Upright that guides a print head's vertical slide.

- Datum: the underside of the saddle that carries it, the saddle's front face and the column's centre line.
- Saddle edge: 14 mm high. At 7 mm up it has M6 threads at ±21 mm and 4 mm pins at ±12.5 mm that stand out 6 mm.
- Front: a 12 mm wide guide rail, 250 mm long, M3 holes every 25 mm. The slide's guide blocks sweep from 103 mm below the datum to 76 mm above it and are 27 mm wide. The slide passes 13 mm in front of the rail's seat.
- Two rubber buffers (M3), 12 mm across and 12 mm high, stop the blocks. An M8 x 1 sensor looks at the slide from 80 mm up, 20 mm to one side.
- Top: a motor plate, its underside at 163 mm, removable and returning to place.
- Rear: a guide arm with two M4 screws at ±12 mm, 148 mm up.
- Finished work passes 145 mm below the datum.
- Load: 2.5 kg, 70 mm ahead. 200 a year.

One flat bar of 6061, 60 x 15 mm and 278 mm long, does everything. It runs from 115 mm below the datum, which supports the rail's lower end and clears the work by 30 mm, up to the motor plate at 163 mm.

Bending doesn't set the thickness: 2.5 kg at 70 mm is 1,700 N mm, and over the lower 115 mm the bar gives less than 0.01 mm. The joints set it. M6 heads are sunk 7 mm into the front, and 8 mm is left to clamp. In the top end, M5 threads and 4 mm dowels need metal on both sides.

The pins from the saddle enter reamed 4.02 mm holes, a slip fit, so the column comes off and returns in line. Buffers sit 12.5 mm off centre, beside the rail and in the path of the blocks.

The bar is milled and anodised. Its end holes are made in a jig.

The model, in CadQuery:

```python
"""Z column. z = 0 is the saddle's underside and y = 0 the column's centre line; the saddle's front face lies at x = 60, and +x points to the front."""

import cadquery as cq

PRINT_H = 100
Z_OVERRUN = 3
Z_RANGE = (-PRINT_H - Z_OVERRUN, 5)
RAIL12 = dict(w=12, h=8, pitch=25, top=13, gap=3, block=(35, 27), steel=22, holes=(15, 20), deep=3.5)  # MGN12C
Z_RAIL_L = 250
BUFFER_D = 12
SADDLE_T, COLUMN_X, COLUMN_T, COLUMN_W, COLUMN_Z = 14, 60, 15, 60, (-115, 163)
COLUMN_FACE = COLUMN_X + COLUMN_T
COLUMN_SCREW_Y, Z_RAIL_Z, Z_HOME_AT, Z_BUFFER_Y = 21, 12, (-20, 80), 12.5
DOWEL, DOWEL_PITCH, DOWEL_HOLE, DOWEL_SLIP = (4, 12), 25, 7, 4.02  # pressed into one piece, a slip fit in the other
Z_BLOCK_Z = (17.5, 53)
ARM_SCREWS = [(-12, 148), (12, 148)]
PITCH = {3: 0.5, 4: 0.7, 5: 0.8, 6: 1, 8: 1.25, 12: 1.75}
TAP_DRILL = {3: 2.5, 4: 3.3, 5: 4.2, 6: 5, 8: 6.8, 12: 10.2}
CLEAR = {3: 3.4, 4: 4.5, 5: 5.5, 6: 6.6}
HEAD_ROOM = {3: 6.2, 4: 7.6, 5: 9.2, 6: 10.8}


def grid(dx, dy, centre=(0, 0)):
    """The corners of a hole pattern: four, or two if one pitch is 0."""
    return sorted({(centre[0] + i * dx / 2, centre[1] + k * dy / 2) for i in (-1, 1) for k in (-1, 1)})


def tapped(body, points, size, depth):
    """Blind threads, drilled three pitches deeper."""
    return (
        body.pushPoints(points).hole(size, depth)
        .pushPoints(points).hole(TAP_DRILL[size], depth + 3 * PITCH[size])
    )


def rail_holes(rail, length, middle=0):
    count = int((length - 10) // rail["pitch"]) + 1
    return [middle + (k - (count - 1) / 2) * rail["pitch"] for k in range(count)]


SADDLE_DOWELS, COLUMN_DOWELS = grid(DOWEL_PITCH, 0, (0, SADDLE_T / 2)), grid(0, DOWEL_PITCH, (COLUMN_X + COLUMN_T / 2, 0))
Z_BUFFERS = [(Z_BUFFER_Y, z + travel + side * (RAIL12["block"][0] + BUFFER_D) / 2) for z, travel, side in zip(Z_BLOCK_Z, Z_RANGE, (-1, 1))]

column = cq.Workplane("XY", origin=(COLUMN_X, 0, COLUMN_Z[0])).box(
    COLUMN_T, COLUMN_W, COLUMN_Z[1] - COLUMN_Z[0], centered=(False, True, False)
)

# front face
column = (
    column.copyWorkplane(cq.Workplane("YZ", origin=(COLUMN_FACE, 0, 0)))
    .pushPoints([(0, z) for z in rail_holes(RAIL12, Z_RAIL_L, Z_RAIL_Z)] + Z_BUFFERS).hole(3)
    .pushPoints(ARM_SCREWS).hole(4)
    .pushPoints([Z_HOME_AT]).hole(8)  # M8 x 1 sensor
    .pushPoints(grid(2 * COLUMN_SCREW_Y, 0, (0, SADDLE_T / 2))).cboreHole(CLEAR[6], HEAD_ROOM[6], 7)
    .pushPoints(SADDLE_DOWELS).hole(DOWEL_SLIP)
)

# top end
column = column.copyWorkplane(cq.Workplane("XY", origin=(0, 0, COLUMN_Z[1])))
column = tapped(column, grid(0, 2 * COLUMN_SCREW_Y, (COLUMN_X + COLUMN_T / 2, 0)), 5, 9)
column = column.pushPoints(COLUMN_DOWELS).hole(DOWEL[0], DOWEL_HOLE)

result = column
```
